- Last wheel and horn shaft of a micro servo. Datum: output axis, z = 0 at the wheel's underside.
- Pinion: 7 teeth, module 0.4, 20°, shift +0.55, at x 6.0, teeth z −0.25 to 2.95.
- Ball bearing 5 x 8 x 2 from z 4.75; inner ring Ø5.8 outside. The shaft is located elsewhere.
- Horn: 20 vee teeth of 90°, 4.8 over tips, 4.2 at roots, above z 8.55; M2.5 screw; shaft tip at z 11.85.
- Steel spindle from below: Ø1.48 to z 1.5, Ø1.42 from z 1.7 to 4.0, flat 0.5 from the axis above z 1.8. Grip it and keep its angle.
- Housing: Ø10.1 up to z 3.2. Above, outside radius 4.05, a rib fills the +x side; its ends lie along the radii at ±80°, 0.8 nearer +x. They must stop the gear at ±100°.
- Loads: 0.235 N m, 23.5 N sideways at the horn, 40 N push.
- No hob or die for the vee teeth. Light; 200,000 a year.

Making wheel, journal and serration from one bar leaves no joint in the path of the 0.235 N m. Even at the serration's root, with the M2.5 thread inside, the shear is only about 18 MPa, so 6061-T6 serves and saves mass. The wheel's teeth work harder: 51 N on a 3.0 mm face, with roots I expect near yield at stall.

The 4.99 mm journal slips in the bearing. A 5.7 mm shoulder stays 0.1 mm below the inner ring and meets it only under a hard pull.

The stop lug is 1.6 mm wide and is milled from the layer above the wheel, together with the serration, while the rim is still plain enough to hold. The 23 teeth are hobbed last and run up through the lug. The vee grooves are cut one by one, which is slow.

The socket is 1.46 mm for 1.8 mm, then 1.40 mm with a broached flat: each 0.02 mm tight on the spindle, and the flat sets angle and height.

The model, in build123d:

```python
"""Output gear."""

import math
from build123d import *

SPLINE_TIP = 33.0
LEAD_IN, LEAD_IN_L = 0.2, 0.3  # across and along
TOWER_D = 11.9
GEAR_ROOM_D = 10.1
TOWER_CEILING = 25.9
STAGES = [(0.3, 7, 31), (0.3, 8, 32), (0.3, 9, 31), (0.4, 7, 23)]
SHIFT, PINION_ADDENDUM, WHEEL_ADDENDUM, PRESSURE_ANGLE, HOB_NOSE = 0.55, 0.85, [1.0, 1.0, 1.0, 1.05], 20, 0.25
BACKLASH = [0.08, 0.08, 0.07, 0.03]  # all of it is taken off the wheel; the fast meshes run free on the moulded centres, the last keeps the horn tight
WHEEL_FACE, WHEEL_GAP, FIRST_WHEEL_Z = [0.6, 0.8, 1.6, 3.0], 0.25, 17.4  # first, second, third and output wheel
WHEEL_Z = [FIRST_WHEEL_Z + sum(WHEEL_FACE[:gear]) + gear * WHEEL_GAP for gear in range(4)]  # their undersides
BREAK = 0.1  # edge break on small turned pieces
SPLINE_D, SPLINE_ROOT_D, SPLINE_TEETH, SPLINE_VEE = 4.8, 4.2, 20, 90  # 20-tooth micro servo vee serration; its grooves are cut, so their roots are sharp
SPLINE_L, SPLINE_CHAMFER = 3.3, 0.25
HORN_THREAD = 2.5
HORN_TAP_DRILL = 2.05
HORN_SINK_D = 3.2
HORN_THREAD_L, HORN_DRILL_L = 4.5, 6.6
SHOULDER_D, JOURNAL_D, SHOULDER_GAP = 5.7, 4.99, 0.1  # floats in the MR85; the shoulder takes a hard pull on the horn
STOP_LUG_W = 1.6
STOP_LUG_BLEND = 1.6
SOCKET_D = 1.46
SOCKET_L = 1.8
KEY_X = 0.5
KEY_PLAY = 0.03
KEY_BORE = 1.4
UPPER_BEARING_Z = TOWER_CEILING
UP = (Align.CENTER, Align.CENTER, Align.MIN)


def tip_d(stage, wheel):
    """Tip diameter of a stage's wheel or pinion."""
    module, pinion_teeth, wheel_teeth = STAGES[stage]
    return module * (wheel_teeth + 2 * (WHEEL_ADDENDUM[stage] - SHIFT) if wheel else pinion_teeth + 2 * (PINION_ADDENDUM + SHIFT))


def root_d(module, teeth, shift):
    return module * (teeth - 2.5 + 2 * shift)


def gap_angle(radius, module, teeth, shift, backlash):
    """Half the angle of the gap that a hob with rounded tips leaves at this radius."""
    pitch_r, root_r, nose = module * teeth / 2, root_d(module, teeth, shift) / 2, HOB_NOSE * module
    sin, cos = math.sin(math.radians(PRESSURE_ANGLE)), math.cos(math.radians(PRESSURE_ANGLE))
    land = math.pi * module / 4 + backlash / 2 - (1.25 * module * sin + nose * (1 - sin)) / cos
    angles = []
    for step in range(61):
        rise = (radius - root_r) * (step / 60) ** 2
        half_width = land + (math.sqrt(rise * (2 * nose - rise)) if rise < nose * (1 - sin) else (rise * sin + nose * (1 - sin)) / cos)
        along = math.sqrt(max(radius**2 - (root_r + rise) ** 2, 0))
        angles.append(half_width / pitch_r + abs(math.atan2(along, root_r + rise) - along / pitch_r))
    return math.degrees(max(angles))


def polar(radius, angle):
    return radius * math.cos(math.radians(angle)), radius * math.sin(math.radians(angle))


def tooth_gaps(module, teeth, shift, outside_d, backlash):
    """What the hob takes from a blank: the gaps between involute teeth, the first tooth centred on +x."""
    root_r, out_r = root_d(module, teeth, shift) / 2, outside_d / 2 + module / 20
    radii = [root_r + (out_r - root_r) * (step / 8) ** 2 for step in range(9)]
    flank = [(r, gap_angle(r, module, teeth, shift, backlash)) for r in radii]
    with BuildSketch() as gap:
        with BuildLine():
            for side in (-1, 1):
                Spline([polar(r, side * half) for r, half in flank])
            for r, half in (flank[0], flank[-1]):
                CenterArc((0, 0), r, -half, 2 * half)
        make_face()
    with BuildSketch() as gaps:
        with PolarLocations(0, teeth, start_angle=180 / teeth):
            add(gap.sketch)
    return gaps.sketch


def wheel_gaps(stage):
    module, _, teeth = STAGES[stage]
    return tooth_gaps(module, teeth, -SHIFT, tip_d(stage, True), BACKLASH[stage])


def half_section(profile):
    """The face that is revolved into a turned piece, from its outer profile (radius, z)."""
    with BuildSketch(Plane.XZ) as section:
        Polygon((0, profile[0][1]), *profile, (0, profile[-1][1]), align=None)
    return section.sketch


def flatted(diameter, flat_x):
    """A round with one flat, toward +x."""
    with BuildSketch() as outline:
        Circle(diameter / 2)
        with Locations((flat_x, 0)):
            Rectangle(diameter, diameter, align=(Align.MIN, Align.CENTER), mode=Mode.SUBTRACT)
    return outline.sketch


def spline_groove():
    """One vee of the spline, on the +x side; z = 0 is its lower end, where it runs out as a cone."""
    depth = SPLINE_D - SPLINE_ROOT_D
    half_width = depth * math.tan(math.radians(SPLINE_VEE / 2))
    with BuildPart() as groove:
        with BuildSketch():
            Polygon((0, 0), (depth, -half_width), (depth, half_width), align=None)
        extrude(amount=SPLINE_L)
        with BuildSketch():
            Polygon((0, 0), (depth, 0), (depth, half_width), align=None)
        revolve(axis=Axis.X, revolution_arc=-180)
    return Pos(SPLINE_ROOT_D / 2, 0) * groove.part


def stop_lug():
    """Hub and stop lug above the output wheel; the lug points away from the gear pin."""
    with BuildSketch() as outline:
        Circle(SHOULDER_D / 2)
        Rectangle(TOWER_D / 2, STOP_LUG_W, align=(Align.MAX, Align.CENTER))
        fillet(outline.vertices().filter_by(lambda v: -SHOULDER_D / 2 < v.X < 0), STOP_LUG_BLEND)
    return outline.sketch


def output_blank():
    """Wheel with the stop lug's layer, shoulder, journal and spline; z = 0 is the wheel's underside."""
    shoulder, tip = UPPER_BEARING_Z - SHOULDER_GAP - WHEEL_Z[3], SPLINE_TIP - WHEEL_Z[3]
    wheel_r, spline_r, lug_top, neck = tip_d(3, True) / 2, SPLINE_D / 2, shoulder - BREAK, tip - SPLINE_L
    return [(wheel_r - LEAD_IN, 0), (wheel_r, LEAD_IN), (wheel_r, lug_top), (SHOULDER_D / 2, lug_top), (SHOULDER_D / 2, shoulder), (JOURNAL_D / 2, shoulder),
            (JOURNAL_D / 2, neck - LEAD_IN_L), (spline_r, neck), (spline_r, tip - SPLINE_CHAMFER), (spline_r - SPLINE_CHAMFER, tip)]


tip = SPLINE_TIP - WHEEL_Z[3]
with BuildPart() as gear:
    revolve(half_section(output_blank()), axis=Axis.Z)
    # The teeth run up through the stop lug, and the rest of its layer is milled away
    extrude(wheel_gaps(3), amount=tip, both=True, mode=Mode.SUBTRACT)
    with BuildSketch(Plane.XY.offset(WHEEL_FACE[3])):
        Circle(GEAR_ROOM_D / 2)
        add(stop_lug(), mode=Mode.SUBTRACT)
    extrude(amount=tip, mode=Mode.SUBTRACT)
    with Locations((0, 0, tip - SPLINE_L)), PolarLocations(0, SPLINE_TEETH, start_angle=180 / SPLINE_TEETH):
        add(spline_groove(), mode=Mode.SUBTRACT)
    # Socket for the spindle: reamed round, then broached with a flat
    extrude(flatted(KEY_BORE, KEY_X + KEY_PLAY), amount=tip, mode=Mode.SUBTRACT)
    Cylinder(SOCKET_D / 2, SOCKET_L, align=UP, mode=Mode.SUBTRACT)
    Cone(SOCKET_D / 2 + BREAK, SOCKET_D / 2, BREAK, align=UP, mode=Mode.SUBTRACT)
    # M2.5 for the horn's screw
    with Locations((0, 0, tip)):
        CounterSinkHole(HORN_THREAD / 2, HORN_SINK_D / 2, HORN_THREAD_L, 90)
        Hole(HORN_TAP_DRILL / 2, HORN_DRILL_L)

result = gear.part
```
